- Cover panel of an electron microscope, carrying a gauge controller and alarm; 200 a year, 5 to 40 °C.
- Datum: axis of the 92 square controller, front face; x right, y up, z forward, mm.
- Outline: triangle, point down; top edge 356 at y 138, sides 28° from vertical.
- Microscope: M4 points 10 inside the right edge, 69, 182, 327 from its top; two M3 points, screwed sideways, at x 176, y 143.5, z -12 and -106.
- Subplate 120 x 159, centred on y 16: M3 at x ±39.7, y 90.5 and -58.5.
- Side cover: M3, 48 and 245 down the left edge, z -20.
- Earthing springs, on top: M3 at x -110.4, -79.1, -47.8, z -12.
- Alarm and cables, under the top: M3 at x/z 68/-19, 107/-19, 68/-99, 107/-99, 29/-68.5, 13/-68.5, -21/-87, 39/-12, 0/-12; grommet hole 11 at 35/-100.
- End wall: behind, y -120 to -104.
- Mains plug: 60 N forward at x -17.5, y 15; one subplate screw takes 26 N.

One 1.5 mm DC01 sheet, laser-cut and folded, gives the face, a roof for the alarm and a side for the cover. It is powder-coated, with the earthing points masked.

The top wall is 118 mm deep, 12.5 mm past the grommet's hole. Its right end turns up 10 mm as a lug for the microscope's two M3 screws. The left flange is 30 mm deep, enough for screws at 20. The right edge stays flat for the microscope's screws. The top bend stops 20 mm short of the left corner, so the punch clears the flange.

A 108 x 161 mm opening passes the controller and gives access to the alarm. Four ears, 9.6 mm wide, reach 14.3 mm in to the subplate's screws. The most loaded takes 26 x 14.3 / 3.6 mm³ = 103 MPa. In 1 mm sheet it would be 232 MPa, and DC01 may yield at 140.

The plug also bends the sheet about the mounting screws with 60 x 0.105 = 6.3 N m: to be tested.

CAD program (CadQuery, mm):

```python
"""Panel."""

from math import cos, radians, sin, tan
import cadquery as cq

SHEET = 1.5
BEND = 2 * SHEET
WIDTH, TOP, HALF_TIP = 356, 138, 28
TIP = TOP - WIDTH / 2 / tan(radians(HALF_TIP))
FLANGE, DEPTH, RELIEF, CORNER_LAP, PUNCH_ROOM, SEAM_LIP = 30, 118, 1.5, 2.2, 20, 1.4
LUG, LUG_X, LUG_HOLE = 10, 176, 3.4
LUG_HOLES = [(TOP + 5.5, -12), (TOP + 5.5, 12 - DEPTH)]
MOUNT_HOLE, MOUNT_INSET, MOUNT_ALONG = 5, 10, (69, 182, 327)
COVER_SCREWS = (48, 245)
COVER_SCREW_Z = -20
SPRING_Z = -12
SPRING_XS = [-110.4 + 31.3 * i for i in range(3)]
M3_CLEAR = 3.4
CLINCH_HOLE = 4.2
SUB_Y = 16
SUB_SCREWS = [(x, SUB_Y + y) for x in (-39.7, 39.7) for y in (-74.5, 74.5)]
OPENING_W, OPENING_H = 108, 161
ALARM_AT = (75, -59)
PLATE_SCREWS = [(x, y) for x in (-7, 32) for y in (-40, 40)]
TIE_SCREWS = [(-46, -9.5), (-62, -9.5)]
GROMMET = (-40, -41)
GROMMET_HOLE = 11
RELAY_CLIP = (-96, -28)
LOOM_MOUNTS = [(-36, 47), (-75, 47)]
WASHERED = PLATE_SCREWS + [TIE_SCREWS[1], RELAY_CLIP]
STANDOFFS = WASHERED + TIE_SCREWS[:1] + LOOM_MOUNTS
SLOPE_X, SLOPE_Y = sin(radians(HALF_TIP)), cos(radians(HALF_TIP))
LEFT_SIDE = cq.Plane((-WIDTH / 2, TOP, 0), xDir=(SLOPE_X, -SLOPE_Y, 0), normal=(-SLOPE_Y, -SLOPE_X, 0))
RIGHT_EDGE = cq.Plane((WIDTH / 2, TOP, 0), xDir=(-SLOPE_X, -SLOPE_Y, 0), normal=(0, 0, 1))
TOP_WALL = cq.Plane((ALARM_AT[0], TOP - SHEET, ALARM_AT[1]), xDir=(1, 0, 0), normal=(0, -1, 0))


def holes(d, places, plane="XY", origin=(0, 0, 0)):
    """Punches through the sheet that lies under a plane."""
    if isinstance(plane, str):
        plane = cq.Plane.named(plane, origin)
    return cq.Workplane(plane).pushPoints(places).circle(d / 2).extrude(-SHEET)


def flange(start, end, leg, laps=(0, 0), up=(0, 0, 1)):
    """Bend and its leg, folded down on the right of an edge; laps lengthen the leg's ends."""
    along = end - start
    root = cq.Plane(end, xDir=along.cross(cq.Vector(up)), normal=along * -1)
    s = sin(radians(45))
    bend = (
        cq.Workplane(root)
        .moveTo(0, 0)
        .threePointArc((BEND * s, BEND * s - BEND), (BEND, -BEND))
        .lineTo(SHEET, -BEND)
        .threePointArc((SHEET * s, SHEET * s - BEND), (0, -SHEET))
        .close()
        .extrude(along.Length)
    )
    wall = (
        cq.Workplane(root)
        .workplane(offset=-laps[1])
        .moveTo(SHEET, -BEND - leg)
        .rect(SHEET, leg, centered=False)
        .extrude(along.Length + sum(laps))
    )
    return bend.union(wall)


corner = cq.Vector(BEND / tan(radians(45 - HALF_TIP / 2)) - WIDTH / 2, TOP - BEND, 0)
tip = cq.Vector(0, TIP, 0) + cq.Vector(SLOPE_X, SLOPE_Y, 0) * (BEND / sin(radians(2 * HALF_TIP)))

panel = (
    cq.Workplane("XY")
    .polyline([((TOP - BEND - TIP) * SLOPE_X / SLOPE_Y, TOP - BEND), (corner.x, corner.y), (tip.x, tip.y)])
    .close()
    .extrude(-SHEET)
    .cut(cq.Workplane("XY", origin=(0, SUB_Y, 0)).rect(OPENING_W, OPENING_H).extrude(-SHEET))
)
for x, y in SUB_SCREWS:  # ears for the subplate's screws
    panel = panel.union(
        cq.Workplane("XY", origin=(x + x / 5, y, 0)).slot2D(2 * abs(x) / 5 + 9.6, 9.6).extrude(-SHEET)
    )
panel = panel.cut(holes(MOUNT_HOLE, [(along, -MOUNT_INSET) for along in MOUNT_ALONG], RIGHT_EDGE))

relief = (tip - corner).normalized() * RELIEF
panel = panel.union(flange(corner + relief, tip - relief, FLANGE - BEND, laps=(RELIEF + CORNER_LAP, RELIEF)))
panel = panel.union(
    flange(
        cq.Vector(LUG_X - BEND, corner.y, 0),
        corner + cq.Vector(PUNCH_ROOM, 0, 0),
        DEPTH - BEND,
        laps=(0, PUNCH_ROOM + CORNER_LAP),
    )
)

# a slit seam lets the punch pass the flange
panel = panel.union(
    cq.Workplane("XY", origin=(corner.x, corner.y, -SHEET))
    .box(PUNCH_ROOM, 2 * SEAM_LIP, SHEET, centered=(False, True, False))
).union(
    cq.Workplane("XY", origin=(corner.x, TOP - SHEET, -BEND))
    .box(PUNCH_ROOM, SHEET, SEAM_LIP, centered=False)
)

panel = panel.union(
    flange(
        cq.Vector(LUG_X - BEND, TOP - SHEET, -DEPTH),
        cq.Vector(LUG_X - BEND, TOP - SHEET, -BEND),
        LUG - SHEET,
        up=(0, -1, 0),
    )
)

panel = (
    panel.cut(holes(CLINCH_HOLE, [(x, SPRING_Z) for x in SPRING_XS], "XZ", (0, TOP - SHEET, 0)))
    .cut(holes(LUG_HOLE, LUG_HOLES, "YZ", (LUG_X, 0, 0)))
    .cut(holes(M3_CLEAR + 0.2, [(along, COVER_SCREW_Z) for along in COVER_SCREWS], LEFT_SIDE))
    .cut(holes(CLINCH_HOLE, STANDOFFS, TOP_WALL))
    .cut(holes(GROMMET_HOLE, [GROMMET], TOP_WALL))
    .cut(holes(CLINCH_HOLE, SUB_SCREWS))
)

result = panel
```
